- End stop for the slide of a linear axis; two work side by side at each end.
- Sits in a drilled hole, 4 mm diameter and 8 mm deep with a 0.3 mm chamfer at its mouth, in an aluminium face. That face is the datum.
- The slide's front is crowned, 100 mm radius, with its crest 9 mm above the hole's axis. First contact must come when the crest is 5.5 mm from the face.
- Each takes 650 N held, and half the bump of 24 kg at 0.3 m/s, about 0.5 J.
- Must stay in its hole without glue and be replaceable by hand.
- Dusty indoor air.
- 4,000 a year.

A stop this small has to be both spring and plug, which suits polyurethane (TPU), injection moulded in one piece.

The length follows from the crowned front. The tip is 6 mm across, so its upper edge lies 6 mm below the crest. There the front has fallen back by 6² / 200 = 0.18 mm. The buffer therefore stands out 5.7 mm to touch at 5.5.

The body is 8 mm at the face and narrows slightly towards the tip, so it can bulge under load. At 650 N the flat tip starts at 650 / 28 = 23 MPa, and the shoulder, which bears on the face only outside the hole's chamfered mouth, sees up to 650 / 34 = 19 MPa. That is high for the material, so the held load needs a test.

The stem is 4.4 mm in the 4 mm hole and grips by its own squeeze. Its end tapers to start it in. It is 6 mm long because polyurethane keeps its volume: squeezed to 4 mm, the stem grows to about 7 mm and stays 1 mm clear of the bottom of the 8 mm hole. A 7 mm stem would grow to about 8.2 mm and bottom, which can hold the shoulder off the face.

CAD program (build123d, mm):

```python
"""Buffer."""

from build123d import *

STOP_GAP = 5.5  # crest of the slide's front to the aluminium face, at first contact
BUFFER_Z = 83.5
BUFFER_D = 8
BUFFER_TIP = 6
BUFFER_HOLE, BUFFER_STEM, BUFFER_GRIP = 4, 6, 0.4  # squeezed, the stem grows to about 7 in a hole 8 deep
UNDER_Z = 77.5
CLIP_R = 100
CLIP_APEX = 15
BUFFER_L = round(STOP_GAP + (CLIP_APEX - (BUFFER_Z + BUFFER_TIP / 2 - UNDER_Z)) ** 2 / (2 * CLIP_R), 1)


def turned(outline):
    """A solid of revolution about z from (radius, z) corners."""
    with BuildPart() as body:
        with BuildSketch(Plane.XZ):
            Polygon(*outline, align=None)
        revolve(axis=Axis.Z)
    return body.part


stem = (BUFFER_HOLE + BUFFER_GRIP) / 2

result = turned([(0, -BUFFER_STEM), (stem - 0.6, -BUFFER_STEM), (stem, 1.2 - BUFFER_STEM), (stem, 0), (BUFFER_D / 2, 0),
               (BUFFER_D / 2 - 0.3, BUFFER_L - 0.8), (BUFFER_TIP / 2, BUFFER_L), (0, BUFFER_L)])
```
